Two joints in a robot's waist, its bow and its sideways lean, each need a driven gear; that makes two a year. Heights are from the face of the servo's 23 mm disc horn. A steel pinion sits on the horn from 0 to 8 mm: 16 teeth, module 1.5, 20°, profile shift +0.3, at 54 mm centres. The joint must turn 3.5 times slower than the pinion and swing up to 25° from the middle. The gear turns with an 8 mm shaft. Its far side bears on a 6 mm fork cheek at height 12, through which four M4 screws come on a 26 mm circle; its near side must touch only the inner ring of an 8 x 22 x 7 bearing at −0.5. Peak torque at the joint is 20 N m. In the bow joint one flank also lands on a rubber pad, which will be placed to suit.

A ratio of 3.5 on 16 teeth gives 56 teeth, with a shift of −0.3 to keep the 54 mm centres. The joint swings only 25°, so I keep 13 teeth of the wheel. They reach 41.8° to each side, which leaves 16.8°, or 2.6 teeth, beyond the line of centres at full swing.

The tips reach a radius of 43 mm, only 11 mm from the pinion's axis, and the horn's radius is 11.5. The teeth therefore start at height 1 and pass over its rim. They share 7 mm of face with the pinion. At 500 N the root stress is about 500 / (7 × 1.5 × 0.3) = 160 MPa, which 7075-T6 carries at a third of steel's weight.

A 38 mm hub holds the four M4 threads, and a 12 mm pad touches just the bearing's inner ring. The blank is milled from plate, then the teeth are hobbed on its bore so that they run true to the shaft.

The model, in build123d:

```python
"""Waist sector."""

import math
from collections import namedtuple
from functools import cache
from build123d import *

END_PLAY = 0.5
LEAD_IN = 0.4
MODULE = 1.5
PINION_TEETH = 16
WAIST_TEETH = 56
GEAR_FACE = 12
SHIFT, BACKLASH = 0.3, 0.3  # the pinion's profile is shifted out, the sector's in; the teeth of each are thinned by half the backlash
SECTOR_R, SECTOR_CIRCLE, SECTOR_SCREW, SECTOR_PAD = 19, 26, 4, 12  # hub, screw circle, M4, the pad that touches the inner ring
SECTOR_SPAN, SECTOR_FILLET, SECTOR_GAP = 13, 4.5, 1  # teeth that are left of the whole wheel; they pass over the horn's rim
Bearing = namedtuple("Bearing", "name bore outside width")
B608 = Bearing("608", 8, 22, 7)
CUT, KEEP = Mode.SUBTRACT, Mode.INTERSECT
FAR = 400


def turned(deg):
    return math.cos(math.radians(deg)), math.sin(math.radians(deg))


def on(plane, x=0, y=0, z=0, flip=False):
    """A plane like this one through its point x, y, z; flipped, it looks the other way."""
    return Plane(plane.from_local_coords((x, y, z)), plane.x_dir, -plane.z_dir if flip else plane.z_dir)


def plate(at, face, heights, mode=Mode.ADD):
    """Extrudes a face between two heights over a plane."""
    low, high = sorted(heights)
    extrude(at.offset(low) * face, amount=high - low, dir=at.z_dir, mode=mode)


def rods(planes, d, heights):
    low, high = sorted(heights)
    return [Solid.make_cylinder(d / 2, high - low, p.offset(low)) for p in (planes if isinstance(planes, list) else [planes])]


def boss(planes, d, heights, mode=Mode.ADD):
    add(rods(planes, d, heights), mode=mode)


def bore(planes, d, heights):
    boss(planes, d, heights, CUT)


def turning(planes, profile, mode=Mode.ADD):
    """Revolves a profile of (diameter, height) corners about the normal of each plane."""
    face = Face(Wire.make_polygon([(d / 2, 0, h) for d, h in profile]))
    add([p * Solid.revolve(face, 360, Axis.Z) for p in (planes if isinstance(planes, list) else [planes])], mode=mode)


def seat(planes, d, depth):
    """A seat with a lead-in, sunk into the face at each plane."""
    turning(planes, [(0, 0), (d + 2 * LEAD_IN, 0), (d, -LEAD_IN), (d, -depth), (0, -depth)], CUT)


def ring_of(at, circle, z, count=4):
    return [on(at, circle / 2 * c, circle / 2 * s, z) for c, s in (turned(360 * (k + 0.5) / count) for k in range(count))]


def pin_hole(face, d, depth):
    seat(face, d, depth)


def shift_of(count):
    return SHIFT if count == PINION_TEETH else -SHIFT


def tip_radius(count):
    return MODULE * (count / 2 + 1 + shift_of(count))


def wheel(count):
    """The face of a wheel with involute teeth, one of them on +x."""
    pitch, tip = MODULE * count / 2, tip_radius(count)
    base, root = pitch * turned(20)[0], tip - 2.25 * MODULE
    thick = MODULE * (math.pi / 2 + 2 * shift_of(count) * math.tan(math.radians(20))) - BACKLASH / 2
    involute = lambda r: math.tan(a := math.acos(min(base / r, 1))) - a
    half = lambda r: math.degrees(thick / 2 / pitch + involute(pitch) - involute(r))
    spot = lambda r, angle: Vector(*turned(angle)) * r
    start, edges = max(base, root), []
    for k in range(count):
        middle = 360 / count * k
        flank = lambda side: [spot(r, middle + side * half(r)) for r in (start, (start + tip) / 2, tip)]
        rise, fall = flank(-1), flank(1)
        edges += [Edge.make_three_point_arc(*rise), Edge.make_three_point_arc(rise[2], spot(tip, middle), fall[2]), Edge.make_three_point_arc(*fall[::-1])]
        gap = [fall[0], spot(root, middle + half(start)), spot(root, middle + 360 / count - half(start)), spot(start, middle + 360 / count - half(start))]
        edges += [Edge.make_line(a, b) for a, b in zip(gap, gap[1:]) if (a - b).length > 1e-6]
    return Face(Wire(edges))


def fan_angle(teeth):
    return 180 * SECTOR_SPAN / teeth


def sector_blank(teeth):
    """The hub, and a fan that ends in the middle of a gap on each side."""
    c, s = turned(fan_angle(teeth))
    with BuildSketch(mode=Mode.PRIVATE) as blank:
        Circle(tip_radius(teeth))
        Polygon((0, 0), (FAR * c, -FAR * s), (FAR * c, FAR * s), align=None, mode=KEEP)
        Circle(SECTOR_R)
        fillet(blank.vertices().sort_by_distance((0, 0, 0))[:2], SECTOR_FILLET)
    return blank.face()


@cache
def toothed_sector(teeth):
    blank = sector_blank(teeth)
    with BuildPart() as sector:
        plate(Plane.XY, blank, (SECTOR_GAP, GEAR_FACE))
        plate(Plane.XY, wheel(teeth), (SECTOR_GAP, GEAR_FACE), KEEP)
        boss(Plane.XY, SECTOR_PAD, (-END_PLAY, SECTOR_GAP))
        pin_hole(Plane.XY.offset(GEAR_FACE), B608.bore, GEAR_FACE + END_PLAY)
        bore(ring_of(Plane.XY, SECTOR_CIRCLE, 0), SECTOR_SCREW, (0, GEAR_FACE))
    return sector.part


result = toothed_sector(WAIST_TEETH)
```
